This part carries one side of a 2U network device on a rack's front post, and 100,000 a year are needed, half for each side. Measure from the point at middle height where the planes of the device's front panel and side wall meet; the part's front is flush with that panel. The wall has M4 threads 18 and 43.6 mm back, 35 mm above and below, and vents from 60 mm back. The post starts 3.7 mm outside the wall, or 2.7 mm in a poor rack, and takes 4.83 to 6 mm screws 11.25 mm out, 38.1 mm above and below, up to 1 mm out of place across. The outer edge must lie 20 mm out, and the height may be 88.1 mm. A galvanised steel stiffener, 87.4 mm high, is welded on between part and post, from 2.5 to 20 mm out. The worst rack screw holds 192 N against a forward pull; people handle the part bare-handed in dry rooms.

The 2.7 mm gap beside a poor rack's post decides the sheet: 2 mm galvanised DX51D, bent into an angle, with countersunk M4 screws. Their holes are 4.4 mm, sunk to 8 mm, so a 2.2 mm high head stands only 0.2 mm proud.

The stiffener starts 2.5 mm out, which leaves 0.5 mm for the inside bend radius. That takes a progressive die for the first bend and a second die to tighten it. The second die then pierces the slots, which would pull oval if punched flat 2.75 mm from the radius.

The slots are 12 x 7 mm, so a 6 mm screw can shift 3 mm either way across. At the bend, 192 N on an 8.75 mm lever and a 14.35 mm strip gives 176 MPa. With the thinnest screw at the slot's outer end it is about 198 MPa, still under the usual 250 MPa yield.

The ear is symmetric about middle height, so one part turned over serves both sides. It is 87.4 mm high and 51.3 mm deep, clear of the vents. Free corners are R3, and outline and slot edges R0.2, for hands.

CAD program (CadQuery, mm):

```python
"""Ear. Origin: at middle height, where the planes of the front face and the device face meet."""

import cadquery as cq

SHEET = 2.0
HEIGHT = 87.4
DEPTH = 51.3  # front face to rear edge
WIDTH = 20.0  # device face to the flange's free edge
CORNER_R = 3.0
EDGE_R = 0.2  # the tumbled edges of outlines and slots
BEND_R = 0.5  # inside, as restruck
PANEL_WIDTH = 482.6
RACK_HOLES_ACROSS = 465.1
SLOT_PITCH = 76.2
SLOT_LENGTH = 12.0
SLOT_WIDTH = 7.0
SLOT_EDGE = (PANEL_WIDTH - RACK_HOLES_ACROSS) / 2  # slot's centre to the free edge
SLOT_OUT = WIDTH - SLOT_EDGE  # slot's centre to the device face
HOLE_D = 4.4
SINK_D = 8.0
SINK_ANGLE = 90
HOLE_FIRST = 18.0  # behind the front face
HOLE_PITCH_X = 25.6
HOLE_PITCH_Z = 70.0
HOLES = [(x, z) for x in (HOLE_FIRST, HOLE_FIRST + HOLE_PITCH_X) for z in (HOLE_PITCH_Z / 2, -HOLE_PITCH_Z / 2)]

# side plate and flange
ear = (
    cq.Workplane("XY")
    .polyline([(0, 0), (DEPTH, 0), (DEPTH, -SHEET), (SHEET, -SHEET), (SHEET, -WIDTH), (0, -WIDTH)])
    .close()
    .extrude(HEIGHT / 2, both=True)
)
ear = ear.edges("|Z").edges(cq.selectors.NearestToPointSelector((SHEET, -SHEET, 0))).fillet(BEND_R)
ear = ear.edges("|Z").edges(cq.selectors.NearestToPointSelector((0, 0, 0))).fillet(BEND_R + SHEET)
ear = ear.edges("(|Y and >X) or (|X and <Y)").fillet(CORNER_R)

slots = (
    cq.Workplane("YZ", origin=(0, -SLOT_OUT, 0))
    .rarray(1, SLOT_PITCH, 1, 2)
    .slot2D(SLOT_LENGTH, SLOT_WIDTH)
    .extrude(SHEET)
)
ear = ear.cut(slots)

slot_area = cq.selectors.BoxSelector(
    (-1, 1 - WIDTH, 1 - HEIGHT / 2), (SHEET + 1, -SHEET - 1, HEIGHT / 2 - 1), boundingbox=True
)
slot_edges = ear.edges(slot_area).edges("not |X").vals()
rear_edges = ear.edges("|Z and >X").vals()  # their rounding runs on all round the ear
ear = ear.newObject(slot_edges + rear_edges).fillet(EDGE_R)

result = (
    ear.copyWorkplane(cq.Workplane("XZ", origin=(0, -SHEET, 0)))
    .pushPoints(HOLES)
    .cskHole(HOLE_D, SINK_D, SINK_ANGLE)
)
```
